This part is the fixed core of a gimbal motor: it holds the stator and both shaft bearings, and fixes them to a housing. Heights count from the shaft's output face.

- Bearings 15 × 24 × 5 mm, starting at 1.8 and 12.6. Their outer rings may be touched only outside 21.8 mm diameter.
- The shaft's flange has a well 27.6 mm across, with its floor at 1.5.
- Stator: bore 26 mm, from 5.5 to 12.5; coils reach 14.
- Housing: a recess 36.8 mm across from 14.5 to 17.5, then a 26 mm pilot bore to 19.5. Four M2 clearance holes lie on a 31.6 mm circle, the first at 22.5°. A 3 mm hole for the motor's leads lies at 90°, 15.8 mm out.
- Two other M2 screws end just above 17.5, at 0° and 180° on a 32 mm circle.
- A knock puts 803 N across the front bearing and 703 N the other way on the rear one.
- Bearings must be replaceable. 600 a year.

Both bearing seats and the stator's seat must share one axis, so this is a turned part, in 6061-T6.

The bearings press into 23.99 mm seats from either end, against a rib of 22 mm bore that touches only their outer rings. The tube outside is 25.95 mm, which leaves a wall of 0.98 mm round the front bearing. A small step at 12.5 sets the stator's height.

The flange is 36.4 mm across and 3 mm thick, enough for four tapped M2 holes. At its root the knock gives 803 × 10.2 = 8.2 N m, or about 11 MPa in the tube. Above the flange a 25.95 mm spigot centres the part in the housing, so the screws only clamp.

A 3 mm hole passes the leads, and two 2.5 mm holes leave room for the neighbouring screws' tips.

The model, in CadQuery:

```python
"""Stator carrier. Bearings inside, stator outside."""

import cadquery as cq

PLAY = 0.05
EDGE = 0.3
FIT = 0.01
RACE, WIDTH, LAND, FRONT = 24, 5, 1.1, 1.8      # two 6802 bearings
STATOR_TOP = 12.5
CARRIER_D, CARRIER_LOW, CARRIER_TOP, CARRIER_PILOT, CARRIER_END = 36.4, 14.5, 17.5, 26, 18.6
CARRIER_BOLTS, CARRIER_TURN, LEAD_D, TIP_ROOM = 31.6, 22.5, 3, 2.5
NUT_LOW = 17.6
DRIVE_BOLTS = 32

race, tube, rib, pilot = (RACE - FIT) / 2, (CARRIER_PILOT - PLAY) / 2, RACE / 2 - LAND + 0.1, (CARRIER_PILOT - PLAY) / 2
rear_bearing = NUT_LOW - WIDTH

carrier = (
    cq.Workplane("XZ")
    .polyline([
        (race, FRONT), (tube, FRONT), (tube, STATOR_TOP), (tube + 0.5, STATOR_TOP),
        (tube + 0.5, CARRIER_LOW), (CARRIER_D / 2, CARRIER_LOW), (CARRIER_D / 2, CARRIER_TOP),
        (pilot, CARRIER_TOP), (pilot, CARRIER_END), (race, CARRIER_END),
        (race, rear_bearing), (rib, rear_bearing), (rib, FRONT + WIDTH), (race, FRONT + WIDTH),
    ])
    .close()
    .revolve(360, (0, 0, 0), (0, 1, 0))
)
carrier = carrier.faces("<Z or >Z").edges().chamfer(EDGE)
carrier = carrier.edges("%CIRCLE").edges(cq.selectors.RadiusNthSelector(-1)).chamfer(EDGE)

carrier = (
    carrier.copyWorkplane(cq.Workplane("XY", origin=(0, 0, CARRIER_TOP)))
    .polarArray(CARRIER_BOLTS / 2, CARRIER_TURN, 360, 4)
    .hole(2)
    .pushPoints([(0, CARRIER_BOLTS / 2)])
    .hole(LEAD_D)
    .pushPoints([(DRIVE_BOLTS / 2, 0), (-DRIVE_BOLTS / 2, 0)])
    .hole(TIP_ROOM)      # room for the neighbouring screws' tips
)

result = carrier
```
